A bracket is needed to join a drone's tilting camera, its servo and a sensor board into one unit that drops into the hull. In mm, from the ground under the craft's centre (x left, y aft, z up):

- Hull: two posts at (±12.3, −33), top z 27.1, for 1.4 mm screws.
- Camera: a drum of radius 10.5 turns about y −63, z 39. Stay 10.8 clear of that axis.
- Cheeks that carry the drum: inner faces x ±11; a 2 mm peg, 2.2 long, at y −50.2, z 41.8; a screw at y −50.2, z 29.9.
- Servo: body x −6 to 8.6, y −47.1 to −38.9, z 35 to 51; ears seat at x 5.5, screws at y −43, z 33.3 and 52.7. It twists with up to 20 N mm.
- Sensor board: rear face y −63, lower edge z 52.8; screws at (±6.5, 59.5), which also hold the craft's nose cover, and (2.85, 56.6) in x, z.
- Pass the camera's flat cable aft and down; its plug is 8 x 1.3.

Yearly: 100,000.

Everything here hangs on screws from three directions, so I look for one parting that suits most of them. The part is nearly symmetrical, and moulding it in ABS with the parting in the craft's middle plane lets cheek and servo bosses draw sideways. One slide from the front forms the board's pilots and the cable's slot, and one from below the floor's holes.

In side view it is a stepped plate 1.3 mm thick: a floor on the hull's posts, a wall 11 mm behind the tilt axis, and a roof 11.6 mm above it. A web in the middle plane ties the three together and runs round three sides of the servo's body. The ears seat on two 3 mm bosses that grow from this web, so the servo's twist acts in the web's own plane, where it is stiff.

The board stands on a small shelf and screws to a bar above the roof, held by a fin of the same web. Slots 8.8 mm wide in wall and floor let the cable's plug through.

CAD program (build123d, mm):

```python
"""Mount. Roof and back wall of the camera bay, and the floor behind it; it carries cheeks, servo and nose board."""

import math
from build123d import *

DRAFT = 1
RIB_DRAFT = 0.6
GAP = 0.1
PILOT_D = 1.1
CLEAR_D = 1.6
BOSS_D = 3.3
PILOT_DEPTH = 3.8
SPLIT_Z = 27  # underside of the floor in the middle plane; the draft lifts it to 27.1 at the hull's posts
BAY_Y = -52
WEB_Y = -66.5  # the roof's front edge lies 1.6 aft of this
NOSE_SCREW_X, NOSE_SCREW_Z, NOSE_BOARD_SCREW = 6.5, 59.5, (2.85, 56.6)
TILT_Z = 39
SERVO_Y = -43
SERVO_BODY = (8.2, 16)
SERVO_END = 4
SERVO_EAR_X = 5.5
SERVO_SCREWS = [(SERVO_Y, TILT_Z - SERVO_END - 1.7), (SERVO_Y, TILT_Z - SERVO_END + SERVO_BODY[1] + 1.7)]
CHEEK_IN = 11
CHEEK_REAR_Y = -36.4
CHEEK_SCREW, CHEEK_PEG, CHEEK_PEG_D = (-50.2, 29.9), (-50.2, 41.8), 2
MOUNT_T, MOUNT_REAR_Y, MOUNT_ROOF_Z = 1.3, -30.6, 51.9
MOUNT_SCREW_X, MOUNT_SCREW_Y = 12.3, -33
FLEX_SLOT_W = 8.8
FLEX_Z = (31.4, 47.5)
FLEX_DROP_Y = -47.2
NOSE_BOARD_Y = -63
NOSE_BOARD_T = 1
NOSE_BOARD_Z = (52.8, 63.2)


def across(axis, level, way=1):
    """The plane square to an axis at that level, looking along the axis or against it."""
    normal = Vector(*(way * (axis == name) for name in "xyz"))
    return Plane(origin=normal * (way * level), x_dir=(0, 1, 0) if axis == "x" else (1, 0, 0), z_dir=normal)


def spot(axis, level, u, v):
    """The point at that level of an axis; u and v are the other two coordinates, in the order x, y, z."""
    return Vector(*{"x": (level, u, v), "y": (u, level, v), "z": (u, v, level)}[axis])


def profile(axis, level, corners, way=1):
    """A sketch through corners (u, v) or (u, v, radius), square to an axis."""
    plane = across(axis, level, way)
    flat = [plane.to_local_coords(spot(axis, level, *corner[:2])) for corner in corners]
    turning = sum(a.X * b.Y - b.X * a.Y for a, b in zip(flat, flat[1:] + flat[:1]))
    with BuildSketch(plane) as sketch:
        Polygon(*[(p.X, p.Y) for p in flat[::1 if turning > 0 else -1]], align=None)
        for point, corner in zip(flat, corners):
            if len(corner) > 2 and corner[2]:
                fillet(sketch.vertices().sort_by_distance(point)[0], corner[2])
    return sketch.sketch


def pad(axis, corners, start, end, draft=0):
    """A profile extruded along an axis from start to end, narrowing by the draft."""
    with BuildPart() as part:
        extrude(profile(axis, start, corners, 1 if end > start else -1), amount=abs(end - start), taper=draft)
    return part.part


def pin(axis, at, diameter, start, end, draft=RIB_DRAFT):
    """A round boss or core pin along an axis, of that diameter at its start."""
    plane = across(axis, start, 1 if end > start else -1)
    plane.origin = spot(axis, start, *at)
    length = abs(end - start)
    with BuildPart(plane) as part:
        if draft:
            Cone(diameter / 2, diameter / 2 - length * slope(draft), length, align=STANDING)
        else:
            Cylinder(diameter / 2, length, align=STANDING)
    return part.part


def pilot(axis, at, mouth, way, depth=PILOT_DEPTH):
    """The cored hole for a thread-forming screw, with its lead-in."""
    return [pin(axis, at, PILOT_D, mouth, mouth + way * depth, 0), pin(axis, at, PILOT_D + 0.5, mouth, mouth + way * 0.3, 45)]


def span(u0, u1, v0, v1, radius=0):
    return [(u0, v0, radius), (u1, v0, radius), (u1, v1, radius), (u0, v1, radius)]


def around(u, v, width, height, radius=0):
    return span(u - width / 2, u + width / 2, v - height / 2, v + height / 2, radius)


def slope(angle):
    return math.tan(math.radians(angle))


STANDING = (Align.CENTER, Align.CENTER, Align.MIN)
SIDES = (1, -1)
FAR = 100
NOSE_HOLES = [(NOSE_SCREW_X, NOSE_SCREW_Z), (-NOSE_SCREW_X, NOSE_SCREW_Z), NOSE_BOARD_SCREW]  # the cover's two screws, and the board's own


def mount_front_holes():
    """Pilots for the nose's screws, a core that thins the bar between them, and the slot for the camera's flex."""
    pilots = [hole for at in NOSE_HOLES for hole in pilot("y", at, NOSE_BOARD_Y - 0.1, 1, 3.6)]
    core = pin("y", (1, NOSE_SCREW_Z - 0.4), CLEAR_D, NOSE_BOARD_Y - 0.1, NOSE_BOARD_Y + 3.3)
    return [*pilots, core, pad("y", span(-FLEX_SLOT_W / 2, FLEX_SLOT_W / 2, *FLEX_Z, 0.8), BAY_Y - 1, BAY_Y + MOUNT_T + 2.8, DRAFT)]


def mount_floor_holes():
    """Holes for the mount's screws, and the slot through which the flex drops into the belly."""
    through = (SPLIT_Z - 1, SPLIT_Z + MOUNT_T + 0.1)
    return [*(pin("z", (side * MOUNT_SCREW_X, MOUNT_SCREW_Y), CLEAR_D, *through, 0) for side in SIDES), pad("z", around(0, FLEX_DROP_Y, FLEX_SLOT_W, 2, 0.5), *through)]


floor, wall, roof = SPLIT_Z + MOUNT_T, BAY_Y + MOUNT_T, MOUNT_ROOF_Z - MOUNT_T
servo_rear, servo_low = SERVO_Y + SERVO_BODY[0] / 2 + 0.15, TILT_Z - SERVO_END - 0.15
servo_top = servo_low + SERVO_BODY[1] + 0.3
with BuildPart() as part:
    add(pad("x", [(MOUNT_REAR_Y, SPLIT_Z), (MOUNT_REAR_Y, floor), (wall, floor), (wall, MOUNT_ROOF_Z), (WEB_Y + 1.6, MOUNT_ROOF_Z),
                  (WEB_Y + 1.6, roof), (BAY_Y, roof), (BAY_Y, SPLIT_Z)], 0, MOUNT_SCREW_X + 2, RIB_DRAFT))
    add(pad("z", span(CHEEK_IN, FAR, -FAR, CHEEK_REAR_Y + 0.8), 0, FAR), mode=Mode.SUBTRACT)
    add([pin("x", at, d, 0, CHEEK_IN) for at, d in ((CHEEK_SCREW, BOSS_D + 0.2), (CHEEK_PEG, CHEEK_PEG_D + 2.2))])
    # The shelf on which the nose board stands
    add(pad("x", span(NOSE_BOARD_Y - NOSE_BOARD_T - 0.1, NOSE_BOARD_Y + 0.1, roof + 0.6, NOSE_BOARD_Z[0] - GAP), 0, NOSE_SCREW_X, RIB_DRAFT))
    add(pad("x", span(NOSE_BOARD_Y - 0.06, NOSE_BOARD_Y + 4.4, NOSE_SCREW_Z - 1.5, NOSE_SCREW_Z + 1.5), 0, NOSE_SCREW_X + 1.7, RIB_DRAFT))
    # The web round the servo, and the fin under the nose board's bar
    add(pad("x", [(SERVO_Y - 2.5, floor - 0.5), (servo_rear + 2.6, floor - 0.5), (servo_rear + 2.6, servo_top + 4), (NOSE_BOARD_Y + 4.4, NOSE_SCREW_Z + 1), (NOSE_BOARD_Y + 2, NOSE_SCREW_Z + 1),
                  (NOSE_BOARD_Y + 2, roof + 0.6), (wall - 0.3, roof + 0.6), (wall - 0.3, servo_top), (servo_rear, servo_top), (servo_rear, servo_low), (SERVO_Y - 2.5, servo_low)], 0, MOUNT_T / 2))
    add([*pilot("x", CHEEK_SCREW, CHEEK_IN, -1), pin("x", CHEEK_PEG, CHEEK_PEG_D + 0.2, CHEEK_IN, CHEEK_IN - 2.8, 0)], mode=Mode.SUBTRACT)
    mirror(about=Plane.YZ)
    add([pin("x", at, BOSS_D - 0.3, 0, SERVO_EAR_X) for at in SERVO_SCREWS])
    boss = span(NOSE_BOARD_Y - 0.06, NOSE_BOARD_Y + 4.4, NOSE_BOARD_SCREW[1] - 1.6, NOSE_SCREW_Z)
    add([pad("x", boss, 0, end, RIB_DRAFT) for end in (NOSE_BOARD_SCREW[0] + 1.6, -1)])
    add([hole for at in SERVO_SCREWS for hole in pilot("x", at, SERVO_EAR_X, -1)], mode=Mode.SUBTRACT)
    add(mount_front_holes() + mount_floor_holes(), mode=Mode.SUBTRACT)

result = part.part
```
